- Passes torque from a gearbox's first carrier to three planets of the next stage.
- Datum: the carrier's front face, z = 0.
- Carrier: 4 mm thick, with a 12.00 mm reamed hole on the axis. Nothing may stand out at its back.
- Planets: 12 teeth, module 1, 20 degrees, shift 0.3, 14.03 mm off the axis, z = 0.9 to 10.9. The sun needs 15 teeth for the ratio.
- A fixed washer with an 18.6 mm hole surrounds the sun close to the carrier.
- The next carrier turns at z = 11.4.
- Torque: 11 N m for a moment, either way.
- 1,111 rpm; greased for life; 2,000 a year.

There are only 4 mm of carrier to hold 11 N m, and a key in so short a hole would be tiny. I press the sun in instead. A ground stub of 12.06 mm is 0.06 tight in the 12.00 hole. I estimate 16 N m of grip at the loosest fit, which must be tested. The stub is 3.9 mm long and stays inside the carrier's back.

The tooth roots lie at 13.1 mm, just outside the stub. The hob can therefore run out over the stub, and the step left between them stops the gear against the carrier.

The teeth are 10.5 mm long. They cover 9.6 mm of the planets and end 0.9 mm short of the next carrier. With shift 0.3 the tips reach 17.6 mm and pass the washer. A 0.5 mm chamfer at the free end eases meshing. The steel is 16MnCr5, case-hardened after hobbing. A 5 mm bore runs through.

CAD program (FreeCAD, mm):

```python
"""Second sun."""

from math import acos, cos, pi, radians, sin, tan

import FreeCAD as App
import Part
from FreeCAD import Vector

EDGE = 0.3
MODULE, PRESSURE_ANGLE, BACKLASH = 1, 20, 0.04
SUN_TEETH = 15
SHIFT = 0.3
TOOTH_CHAMFER = 0.5
SUN_W = 10.5
FIRST_CARRIER_T = 4
SUN_STUB_D = 12


def section(points):
    """Half section of a round piece, as (radius, z)."""
    corners = [Vector(r, 0, z) for r, z in points]
    return Part.Face(Part.makePolygon(corners + corners[:1]))


def tip_d(teeth):
    return MODULE * (teeth + 2 + 2 * SHIFT)


def flank(teeth, shift, thinner, low, high, steps=6):
    """An involute flank from radius low to high, as (radius, angle from the tooth's middle)."""
    alpha = radians(PRESSURE_ANGLE)
    base = MODULE * teeth / 2 * cos(alpha)
    half = (pi / 2 + 2 * shift * tan(alpha) - thinner / MODULE) / teeth + tan(alpha) - alpha
    start = max(low, base)
    radii = [start + (high - start) * (k / steps) ** 1.5 for k in range(steps + 1)]
    return [(r, half - tan(acos(base / r)) + acos(base / r)) for r in radii]


def tangent_arc(start, end, tangent):
    """The arc from start to end that leaves start along tangent, in the XY plane."""
    chord = end - start
    normal = Vector(-tangent.y, tangent.x, 0)
    center = start + normal * (chord.dot(chord) / (2 * chord.dot(normal)))
    outward = (start + end) * 0.5 - center
    outward.normalize()
    return Part.Arc(start, center + outward * (start - center).Length, end).toShape()


def toothed(teeth, side, root):
    """An outline with a tooth on +X; root is where a fillet under the flank meets the root circle."""
    polar = lambda r, a: Vector(r * cos(a), r * sin(a), 0)
    step = 2 * pi / teeth
    edges = []
    for middle in (k * step for k in range(teeth)):
        sides = []
        for way in (-1, 1):
            curve = Part.BSplineCurve()
            curve.interpolate([polar(r, middle + way * a) for r, a in side])
            fillet = tangent_arc(polar(side[0][0], middle + way * side[0][1]), polar(root[0], middle + way * root[1]), polar(-1, middle + way * side[0][1]))
            sides.append([fillet, curve.toShape()])
        tip = Part.Arc(*[polar(side[-1][0], middle + way * side[-1][1]) for way in (-1, 0, 1)]).toShape()
        gap = Part.Arc(*[polar(root[0], middle + a) for a in (root[1], step / 2, step - root[1])]).toShape()
        edges += sides[0] + [tip] + sides[1][::-1] + [gap]
    return Part.Face(Part.Wire(edges))


def gear_outline(teeth):
    root = tip_d(teeth) / 2 - 2.25 * MODULE
    return toothed(teeth, flank(teeth, SHIFT, BACKLASH, root, tip_d(teeth) / 2), (root, 0.85 * pi / teeth))


def tooth_chamfer(teeth, z, way):
    """What is turned off a gear blank's rim at its face z, as a lead-in for the teeth; way points into the gear."""
    r = tip_d(teeth) / 2
    return section([(r - TOOTH_CHAMFER, z), (r + TOOTH_CHAMFER, z), (r + TOOTH_CHAMFER, z + 2 * way * TOOTH_CHAMFER)])


SUN_SEAT_D, SUN_STUB_L, SUN_BORE = SUN_STUB_D + 0.06, FIRST_CARRIER_T - 0.1, 5

gear = gear_outline(SUN_TEETH).extrude(Vector(0, 0, SUN_W))
gear = gear.cut(tooth_chamfer(SUN_TEETH, SUN_W, -1).revolve(Vector(0, 0, 0), Vector(0, 0, 1), 360))

stub = Part.makeCylinder(SUN_SEAT_D / 2, SUN_STUB_L, Vector(0, 0, -SUN_STUB_L))
stub = stub.makeChamfer(EDGE, [e for e in stub.Edges if e.CenterOfMass.z < -SUN_STUB_L + 0.01])

part = gear.fuse(stub).removeSplitter()
result = part.cut(Part.makeCylinder(SUN_BORE / 2, SUN_STUB_L + SUN_W + 2, Vector(0, 0, -SUN_STUB_L - 1)))
Part.show(result)
```
